A hobby servo stands upright on a robot's deck and turns a camera mount; this bracket holds it. With the origin on the output axis at deck level, the servo's body is 20 mm wide in x and 40 mm long in y, centred at y −11. It reaches 28 mm below its flange, whose four holes lie on 10 × 48 mm about the same centre. The deck offers two M3 holes, at (−9.7, 38.9) and (2.0, 34.0), and flush screw heads beneath the servo. Above the flange sit 0.14 kg of moving parts, and a second servo there can react with 0.34 N m about a level axis. Indoor use, 200 a year.

The deck's holes lie behind the servo, so the bracket is a Z: a top plate with a window for the servo, a leg behind it, and a foot that runs on to the two screws. It is laser-cut from 2 mm 5052 aluminium, bent twice and powder-coated.

Its height of 30 mm leaves 2 mm between servo and deck. The window is 21 × 41 mm, 0.5 mm clear all round. The leg's near face is 8 mm behind the rear flange holes, which leaves room for their nuts.

At 32 mm wide, strips of 5.5 mm remain beside the window. Should they alone carry the 0.34 N m, they would see 340 / 7.3 = 46 MPa, well below the alloy's yield of about 190. The foot's holes are askew because the bracket stands turned by 23° to the deck's grid.

CAD program (OpenSCAD, mm):

```openscad
// Pan bracket. Stands on z = 0, about the pan axis.

$fn = 96;
eps = 0.01;

M3_HOLE = 3.4;
SHEET_T = 2;
BEND_R = 2;
GRID = 12.7;
COLUMNS = [for (i = [0:11]) (i - 5.5) * GRID];
ROWS = [for (j = [0:18]) (j - 1.5) * GRID];
SERVO_L = 40;
SERVO_W = 20;
SERVO_OFFSET = 11;
SERVO_HOLES = [for (y = [-24, 24], x = [-5, 5]) [x, y - SERVO_OFFSET]];
SERVO_PLAY = 0.5;
PAN_AT = [-33, -13];
PAN_YAW = 23;
PAN_H = 30;
PAN_W = 32;
PAN_FRONT = -39.5;
PAN_CORNER = 2;
PAN_BACK = 23;
PAN_TOE = 44.5;
PAN_SCREWS = [[COLUMNS[1], ROWS[3]], [COLUMNS[2], ROWS[3]]];
PAN_FOOT_HOLES = [for (p = PAN_SCREWS) turned(p - PAN_AT, -PAN_YAW)];

top = PAN_H - SHEET_T / 2;
leg = PAN_BACK - SHEET_T / 2;
foot = SHEET_T / 2;

function turned(p, a) = [p.x * cos(a) - p.y * sin(a), p.x * sin(a) + p.y * cos(a)];

function arc(centre, r, from, to, steps = $fn / 4) =
    [for (i = [0:steps])
        let (a = from + (to - from) * i / steps)
        centre + r * [cos(a), sin(a)]];

// One face of the bent sheet, at a distance d from its middle line.
function sheet_face(d, r = BEND_R + SHEET_T / 2) = concat(
    [[PAN_FRONT - eps, top + d]],
    arc([leg - r, top - r], r + d, 90, 0),
    arc([leg + r, foot + r], r - d, 180, 270),
    [[PAN_TOE + eps, foot + d]]
);

// The section of the bent sheet, y along x and z along y.
module bent_strip() {
    upper = sheet_face(SHEET_T / 2);
    lower = sheet_face(-SHEET_T / 2);
    polygon(concat(upper, [for (i = [len(lower) - 1:-1:0]) lower[i]]));
}

// The bracket seen from above, with the servo window and the screw holes.
module plan() {
    difference() {
        offset(r = PAN_CORNER) offset(delta = -PAN_CORNER)
            translate([-PAN_W / 2, PAN_FRONT])
                square([PAN_W, PAN_TOE - PAN_FRONT]);
        translate([0, -SERVO_OFFSET])
            square([SERVO_W + 2 * SERVO_PLAY, SERVO_L + 2 * SERVO_PLAY], center = true);
        for (p = concat(SERVO_HOLES, PAN_FOOT_HOLES))
            translate(p) circle(d = M3_HOLE);
    }
}

intersection() {
    rotate([90, 0, 90])
        linear_extrude(PAN_W + 2 * eps, center = true) bent_strip();
    translate([0, 0, -eps])
        linear_extrude(PAN_H + 2 * eps) plan();
}
```
